Design a free-flooding underwater drone's top cover. In mm: x across, y aft of the nose, z above the floor.

The lower shell meets it at z 117, 450 wide and 548 long, with a tongue 2.5 high set 1.55 inside the skin. Screws rise through it at (±212, 84), (±164.5, 285) and (0, 531). M4 screws from above clamp it on seats at (±50, 76, 200) and (±63, 322, 193).

Leave ways for upright thruster ducts, 86 across, ending at z 140, at (±110, 205) and (0, 420); ball feet 35 across at (±64, 282); a 24 mm connector at (0, 272); a 30x18 tether anchor at (0, 313); handle stems 11.6 across at y 250, z 117; and lamps 39 across at x ±105, z 163. A battery, 83 wide, drops in between y 110 and 224 and latches underneath at z 202.

Four more thrusters lie level at z 117, 30 degrees off fore and aft. Leave each bow one, at (±163, 106), a mouth beside the nose and an outlet behind the shoulder; open the flanks at the stern for the pair at (±125, 452) and their cowls. A camera bay, 122 wide and up to z 166, takes the middle of the nose.

Expect sun, salt and knocks. 300 a year.

The cover carries no pressure, so it can be a 3 mm skin. I mould it in ASA, which keeps its colour and toughness in sun. Everything on top is shaped to draw upward, and the sides lean in 1 to 2 degrees.

Each upright thruster gets a well that starts 87 mm wide just above its duct and flares to 122 by 138 mm at the skin, so water enters without a sharp edge. A trough with its floor at z 205 sinks the battery into the crown; the underside of that floor lies just above the battery's catches at z 202. Hoods cover the lamps. The ball feet stand in 36 mm holes and touch nothing, which keeps arm loads off the skin.

At the seam a 1.4 mm lip laps the tongue with 0.15 mm of play. Narrow slots across the forehead and in the trough let trapped air out. The connector's 25 mm hole is drilled last, and takes the moulding sprue with it.

CAD program (CadQuery, mm):

```python
"""Upper shell."""

import math
import cadquery as cq

SEAM = 117  # parting of the shells, and the level of all seven thrusters
SIDES = (1, -1)
LIFT_THRUSTER = (110, 205)
TAIL_THRUSTER = (0, 420)
WALL = 3
STERN_ROWS = [(420, 138, 78, 0, 2.3, 2.6), (490, 106, 62, 0, 2.4, 2.6), (529, 66, 42, 0, 2.4, 2.6), (548, 0, 0, 0, 2.4, 2.6)]
ROWS = [(-7, 0, 0, 0, 2, 2.4), (1, 68, 44, 3, 2, 2.4), (17, 138, 66, 7, 1.9, 2.3), (41, 189, 75, 11, 1.9, 2.4), (70, 211, 80, 15, 2.2, 3), (103, 225, 83, 16, 2.5, 3.4),
        (130, 222, 84, 16, 2.4, 3.2), (170, 205, 86, 15, 2.3, 2.9), (205, 192, 88, 12, 2.3, 2.7), (280, 171, 89, 8, 2.2, 2.6), (340, 159, 87, 5, 2.2, 2.6), *STERN_ROWS]
SPINE = 75  # half width of the ridge along the top
POLE = 170  # y of the crown
RINGS = range(0, 85, 6)  # the skin is lofted through rings at these angles from the seam
LEAN = 0.00012  # draw-in of the plan for each mm from the seam: 1 to 2 degrees of draft
DUCT_MOUTH = [(69, 117), (69.5, 133), (72, 144), (76, 149), (78, 156), (84, 168), (95, 181), (109, 186), (121, 182), (131, 174), (146, 167), (165, 160), (180, 149), (189, 134), (191, 117),
              (185, 91), (170, 71), (148, 59), (120, 55), (95, 60), (77, 74), (70, 94)]  # x, z
BAY_EDGE = [(61, 0), (58, 17), (48, 34), (30, 45), (0, 49)]  # x, height from the seam
GILL_EDGE = [(225, 101), (218, 113), (207, 131), (194, 152), (186, 172), (185, 198), (183, 218), (183, 232)]  # x, y of the outlet behind each shoulder
STERN_EDGE = [(159, 336), (155, 343), (147, 354), (131, 377), (115, 402), (82, 456), (57, 499), (46, 517), (38, 533), (33, 543)]  # x, y of the opening for each cowl
BROW_ROWS = [(19, 108, 22, 183, 28), (22, 108, 31, 189, 28), (30, 109, 39, 192, 25), (48, 110, 46, 196, 16), (74, 113, 48, 198, 6), (98, 116, 44, 197, 0), (125, 119, 36, 189, 0)]  # y and x of the ridge, half width, top, sweep
BROW_ROOT = 140  # z where the flanks of a brow end inside the shell
WELL_THROAT, WELL_RIM = 43.5, (61, 69)  # radius at the nozzle; half axes where it meets the skin
WELL_END = 24  # from the seam
TROUGH_FLOOR = 205
TROUGH_RIM = [(0, 306), (14, 303), (26, 292), (37, 262), (45, 222), (49, 182), (50, 146), (47, 116), (37, 99), (20, 92), (0, 91)]
TROUGH_SOLE = [(0, 296), (10, 294), (19, 285), (28, 258), (36, 221), (41, 182), (43, 146), (41, 121), (32, 106), (17, 100), (0, 99)]
BATTERY_WINDOW = [(0, 110), (18, 110), (23, 115), (39, 115), (42, 142), (35, 148), (29, 200), (22, 208), (16, 211), (15, 224), (0, 224)]
TROUGH_VENT = (0, 101, 34, 2.5)  # x, y, length, width
BROW_VENT = [(-57, 38), (0, 18), (57, 38)]  # arc across the forehead
VENT_WIDTH = 2
FRONT_SCREW, FRONT_SEAT = (50, 76), 203
REAR_SCREW, REAR_SEAT = (63, 322), 197
BALL_AT, BALL_BASE = (64, 282), 35
SOCKET_AT, SOCKET_D = (0, 272), 24
ANCHOR_AT, ANCHOR_SIZE = (0, 313), (30, 18)
SEAM_SCREWS = [(212, 84), (-212, 84), (164.5, 285), (-164.5, 285), (0, 531)]
LIP = 1.4
TONGUE = 2.5
HANDLE_AT = (215, 250)
STEM_NOTCH = 6.7
DECK_TOP = 193
PILOT = 2.3  # holes for thread-forming screws


def faired():
    """The rows with their slopes. Widths and heights are squared, which rounds the nose and the tail."""
    rows = [(y, w * w, h * h, *rest) for y, w, h, *rest in ROWS]
    rates = [[(v - u) / (b[0] - a[0]) for u, v in zip(a, b)] for a, b in zip(rows, rows[1:])]
    return rows, [rates[0], *([2 * p * q / (p + q) if p * q > 0 else 0 for p, q in zip(a, b)] for a, b in zip(rates, rates[1:])), rates[-1]]


FAIRED_ROWS, SLOPES = faired()


def within(x, y, h):
    x, y = x / (1 - LEAN * h), POLE + (y - POLE) / (1 - LEAN * h)
    rows, slopes = FAIRED_ROWS, SLOPES
    k = sum(row[0] < y for row in rows) - 1
    if not 0 <= k < len(rows) - 1:
        return False
    step = rows[k + 1][0] - rows[k][0]
    t = (y - rows[k][0]) / step
    _, ww, hh, rise, n, m = [(1 + 2 * t) * (1 - t) ** 2 * a + t * (1 - t) ** 2 * step * p + t * t * (3 - 2 * t) * b + t * t * (t - 1) * step * q
                             for a, b, p, q in zip(rows[k], rows[k + 1], slopes[k], slopes[k + 1])]
    return ww > 0 and (x * x / ww) ** (n / 2) + (h / (math.sqrt(hh) + rise * math.exp(-(x / SPINE) ** 2))) ** m < 1


def reach(start, way):
    """Where a ray from inside meets the skin; the third coordinate is the height from the seam."""
    start, way, near, far = cq.Vector(start), cq.Vector(way), 0, 1
    for _ in range(22):
        mid = (near + far) / 2
        near, far = (mid, far) if within(*(start + way * mid).toTuple()) else (near, mid)
    return start + way * near


def height(x, y):
    return reach((x, y, 0), (0, 0, 120)).z


def both_sides(half):
    return [*half, *(cq.Vector(-p.x, p.y, p.z) for p in half[-2:0:-1])]


def flat(ring, h):
    return [cq.Vector(p.x, p.y, h) for p in ring]


def lengths(points):
    """The way run along a row of points, at each of them."""
    run = [0]
    for a, b in zip(points, points[1:]):
        run.append(run[-1] + (b - a).Length)
    return run


def loop(ring):
    points = [cq.Vector(p.x, p.y, SEAM + p.z) for p in ring]
    return cq.Wire.assembleEdges([cq.Edge.makeSpline(points, periodic=True, parameters=list(range(len(ring) + 1)))])


def shifted(rings, by):
    """Rings that run clockwise, moved square to the face that they span: the far side of a wall."""
    near = [(rings[max(i - 1, 0)], rings[min(i + 1, len(rings) - 1)]) for i in range(len(rings))]
    return [[p + (ring[(j + 1) % len(ring)] - ring[j - 1]).cross(after[j] - before[j]).normalized() * by for j, p in enumerate(ring)] for ring, (before, after) in zip(rings, near)]


def skin_rings():
    pole = cq.Vector(0, POLE, 0)
    fine = [reach(pole, (500 * math.sin(math.radians(a)), 500 * math.cos(math.radians(a)), 0)) for a in range(181)]
    run = lengths(fine)
    rim = []
    for k in range(37):
        s = run[-1] * k / 36
        i = min(sum(r <= s for r in run), 180) - 1
        rim.append(fine[i] + (fine[i + 1] - fine[i]) * ((s - run[i]) / (run[i + 1] - run[i])))
    return [both_sides([reach(pole, (p - pole) * (1.6 * math.cos(math.radians(a))) + cq.Vector(0, 0, 150 * math.sin(math.radians(a)))) for p in rim]) for a in RINGS]


SKIN_RINGS = skin_rings()


def skin(depth=0):
    """The upper half of the body as a solid, so far under the outer face. An inner one reaches past the seam."""
    rings = shifted(SKIN_RINGS, depth)
    rings[0], rings[-1] = flat(rings[0], -4 if depth else 0), flat(rings[-1], rings[-1][0].z)
    return cq.Solid.makeLoft([loop(ring) for ring in rings])


def lap(depth, z0, z1):
    """A plug inside the seam's outline, so far under the skin at z0 and drawn in toward z1."""
    rim = flat(SKIN_RINGS[0], 0)
    inward = [(rim[(k + 1) % len(rim)] - rim[k - 1]).cross(cq.Vector(0, 0, 1)).normalized() for k in range(len(rim))]
    return cq.Solid.makeLoft([loop(flat([p + way * by for p, way in zip(rim, inward)], z - SEAM)) for z, by in ((z0, depth), (z1, depth + 0.1))], True)


def hollow(sole, rim, floor, profile, wall):
    """A hollow that blends from a flat sole into the skin. profile: the share of the way out, and of the depth left."""
    spots = [[a + (b - a) * out for a, b in zip(sole, rim)] for out, _ in profile]
    rings = [[cq.Vector(p.x, p.y, floor * left + (height(p.x, p.y) + 0.6) * (1 - left)) for p in ring] for ring, (_, left) in zip(spots, profile)]
    rings = shifted(rings, -wall)
    rings[0] = flat(rings[0], rings[0][0].z)
    wires = [loop(ring) for ring in rings]
    lid = loop(flat([b + (b - a) * 0.3 for a, b in zip(sole, rim)], 125))
    # the upper rim is not flat, so these lofts have no end faces
    sides = [*cq.Solid.makeLoft(wires).Faces(), *cq.Solid.makeLoft([wires[-1], lid], True).Faces()]
    ends = [cq.Face.makeFromWires(wires[0]), cq.Face.makeFromWires(lid)]
    return cq.Solid.makeSolid(cq.Shell.makeShell([*sides, *ends])).fix()


def well(at, wall=0):
    turns = [math.radians(a) for a in range(0, 360, 18)]
    sole, rim = ([cq.Vector(at[0] + a * math.sin(t), at[1] + b * math.cos(t), 0) for t in turns] for a, b in ((WELL_THROAT, WELL_THROAT), WELL_RIM))
    profile = [(0, 1), (0.04, 0.77), (0.13, 0.54), (0.28, 0.33), (0.48, 0.17), (0.73, 0.06), (1, 0)]
    return hollow(sole, rim, WELL_END - (0 if wall else 2), profile, wall)


def trough(wall=0):
    sole, rim = (both_sides([cq.Vector(x, y, 0) for x, y in half]) for half in (TROUGH_SOLE, TROUGH_RIM))
    return hollow(sole, rim, TROUGH_FLOOR - SEAM, [(0, 1), (0.25, 0.8), (0.5, 0.48), (0.75, 0.2), (1, 0)], wall)


def brow(hand, wall=0):
    """The hood over a lamp."""
    sections = []
    for k, (y, x, half, top, sweep) in enumerate(BROW_ROWS):
        y, half, top, root = y + wall * max(1 - k / 4, 0), half - 1.2 * wall, top - wall, BROW_ROOT + wall / 3
        arch = [cq.Vector(hand * (x + half * u), y + half * u * math.tan(math.radians(sweep)), root + (top - root) * v)
                for u, v in ((-1, 0), (-0.78, 0.42), (-0.45, 0.83), (0, 1), (0.5, 0.8), (0.9, 0.42), (1.2, 0))]
        sections.append(cq.Wire.assembleEdges([cq.Edge.makeSpline(arch, parameters=list(range(7))), cq.Edge.makeLine(arch[-1], arch[0])]))
    return cq.Solid.makeLoft(sections)


def opening(edge, focus, span):
    """A fan from inside through an edge on the skin, so that the cut stands nearly square to the wall. A focus without x is a line across the body."""
    out = (edge[-1] - edge[0]).cross(cq.Vector(0, 0, 1)).normalized()
    foci = [cq.Vector(p.x if focus[0] is None else focus[0], focus[1], 0) for p in edge]
    out = out * math.copysign(1, out.dot(edge[0] - foci[0]))
    chord, sections = out.dot(edge[0] - foci[0]), []
    past = cq.Vector(0, 0, -4)
    for distance in (chord + s for s in span):
        arch = [f + (p - f) * (distance / out.dot(p - f)) for p, f in zip(edge, foci)]
        arch = [cq.Vector(p.x, p.y, SEAM + p.z) for p in arch]
        corners = [arch[-1], arch[-1] + past, arch[0] + past, arch[0]]
        sections.append(cq.Wire.assembleEdges([cq.Edge.makeSpline(arch, parameters=lengths(edge)), *(cq.Edge.makeLine(a, b) for a, b in zip(corners, corners[1:]))]))
    return cq.Solid.makeLoft(sections, True)


def flank_edge(plan, hand):
    return [cq.Vector(hand * x, y, height(x, y) if 0 < k < len(plan) - 1 else 0.5) for k, (x, y) in enumerate(plan)]


def bay_edge():
    half = [reach((x, 100, max(h, 0.5)), (0, -120, 0)) for x, h in BAY_EDGE]
    return [*half, *(cq.Vector(-p.x, p.y, p.z) for p in half[-2::-1])]


def duct_mouth(hand):
    outline = cq.Edge.makeSpline([cq.Vector(hand * x, -15, z) for x, z in DUCT_MOUTH[6:] + DUCT_MOUTH[:6]], periodic=True)
    return cq.Solid.extrudeLinear(cq.Wire.assembleEdges([outline]), [], cq.Vector(0, 90, 0))


def taper(at, z0, z1, d0, d1):
    """An upright cone from d0 across at z0 to d1 at z1."""
    base, up = cq.Vector(at[0], at[1], z0), cq.Vector(0, 0, 1)
    return cq.Solid.makeCylinder(d0 / 2, z1 - z0, base, up) if d0 == d1 else cq.Solid.makeCone(d0 / 2, d1 / 2, z1 - z0, base, up)


def pair(at):
    return [(hand * at[0], *at[1:]) for hand in SIDES]


def whole(half):
    """A closed outline from its right half, which starts and ends on the centre line."""
    return [*half[1:-1], *((-x, y) for x, y in half[-2:0:-1])]


def grown(outline, by):
    """A polygon with each side moved outward by so much."""
    turn = math.copysign(1, sum(a[0] * b[1] - a[1] * b[0] for a, b in zip(outline, [*outline[1:], outline[0]])))
    ways = [(cq.Vector(b) - cq.Vector(a)).normalized() for a, b in zip(outline, [*outline[1:], outline[0]])]
    return [(cq.Vector(p) + (u + v).cross(cq.Vector(0, 0, turn)) * (by / (1 + u.dot(v)))).toTuple()[:2] for p, u, v in zip(outline, [ways[-1], *ways], ways)]


def frustum(outline, z0, z1, grow=0, draft=1, radius=1):
    """An upright prism on a polygon, grown by so much at z0 and opening by draft degrees toward z1."""
    sections = []
    for z, by in ((z0, grow), (z1, grow + (z1 - z0) * math.tan(math.radians(draft)))):
        wire = cq.Wire.makePolygon([cq.Vector(x, y, z) for x, y in grown(outline, by)], close=True)
        sections.append(wire.fillet2D(radius, wire.Vertices()))
    return cq.Solid.makeLoft(sections, True)


def oblong(at, size):
    return [(at[0] + u * size[0] / 2, at[1] + v * size[1] / 2) for u, v in ((-1, -1), (1, -1), (1, 1), (-1, 1))]


def group(solids):
    return cq.Workplane().newObject(solids)


WELLS = [*pair(LIFT_THRUSTER), TAIL_THRUSTER]


def shell_openings():
    cuts = [opening(bay_edge(), (None, 240), (-62, 15))]
    for hand in SIDES:
        cuts += [duct_mouth(hand), opening(flank_edge(GILL_EDGE, hand), (hand * 60, 120), (-22, 22)),
                 opening(flank_edge(STERN_EDGE, hand), (hand * -20, 380), (-10, 45))]
    return cuts


def stem_notches():
    return [cq.Workplane(cq.Plane((hand * 165, HANDLE_AT[1], SEAM), (0, 0, 1), (hand, 0, 0))).circle(STEM_NOTCH).extrude(24).val() for hand in SIDES]


def upper_outside():
    """The upper shell as a full body, with all that is sunk into it from above."""
    vent = (
        cq.Workplane("XY", origin=(0, 0, 225))
        .moveTo(*BROW_VENT[0])
        .threePointArc(*BROW_VENT[1:])
        .offset2D(VENT_WIDTH / 2)
        .extrude(-47)
    )
    screws = [(at, seat) for spot, seat in ((FRONT_SCREW, FRONT_SEAT), (REAR_SCREW, REAR_SEAT)) for at in pair(spot)]
    sunk = [
        *(taper(at, seat, seat + 12, 10, 22) for at, seat in screws),
        *(taper(at, DECK_TOP, 220, BALL_BASE + 1, BALL_BASE + 2) for at in pair(BALL_AT)),
        frustum(whole(BATTERY_WINDOW), TROUGH_FLOOR - 5, 222, draft=1, radius=2.5),
        frustum(oblong(TROUGH_VENT[:2], TROUGH_VENT[2:]), TROUGH_FLOOR - 4, 222, draft=1, radius=1),
        frustum(oblong(ANCHOR_AT, ANCHOR_SIZE), DECK_TOP + 4, 222, 0.5, 1, 1.5),
        vent.val(),
    ]
    return (
        cq.Workplane(obj=skin())
        .union(group([brow(hand) for hand in SIDES]))
        .cut(group([trough(), *(well(at) for at in WELLS)]))
        .cut(group(sunk))
        .cut(group([taper(at, seat - 5, seat + 1, 4.5, 4.7) for at, seat in screws]))
    )


def upper_room():
    """The room under the upper shell, with its openings, less its bosses."""
    bosses = [
        *(taper(at, FRONT_SEAT - WALL, FRONT_SEAT + 9, 13, 26) for at in pair(FRONT_SCREW)),
        *(taper(at, DECK_TOP, DECK_TOP + 13, 12, 26) for at in pair(REAR_SCREW)),
        *(taper(at, SEAM - 2, SEAM + 50, 6, 7).cut(taper(at, SEAM - 3, SEAM + 12, PILOT, PILOT)) for at in SEAM_SCREWS),
    ]
    return (
        cq.Workplane(obj=skin(WALL))
        .union(group([brow(hand, WALL) for hand in SIDES]))
        .union(group([lap(LIP, SEAM - 1, SEAM + TONGUE + 0.3)]))
        .union(group([*shell_openings(), *stem_notches()]))
        .cut(group([trough(WALL), *(well(at, WALL) for at in WELLS)]))
        .cut(group(bosses))
    )


shell = upper_outside().cut(upper_room())
shell = shell.cut(group([taper(SOCKET_AT, DECK_TOP, 222, SOCKET_D + 1, SOCKET_D + 1)]))  # drilled; takes the sprue with it

result = shell
```
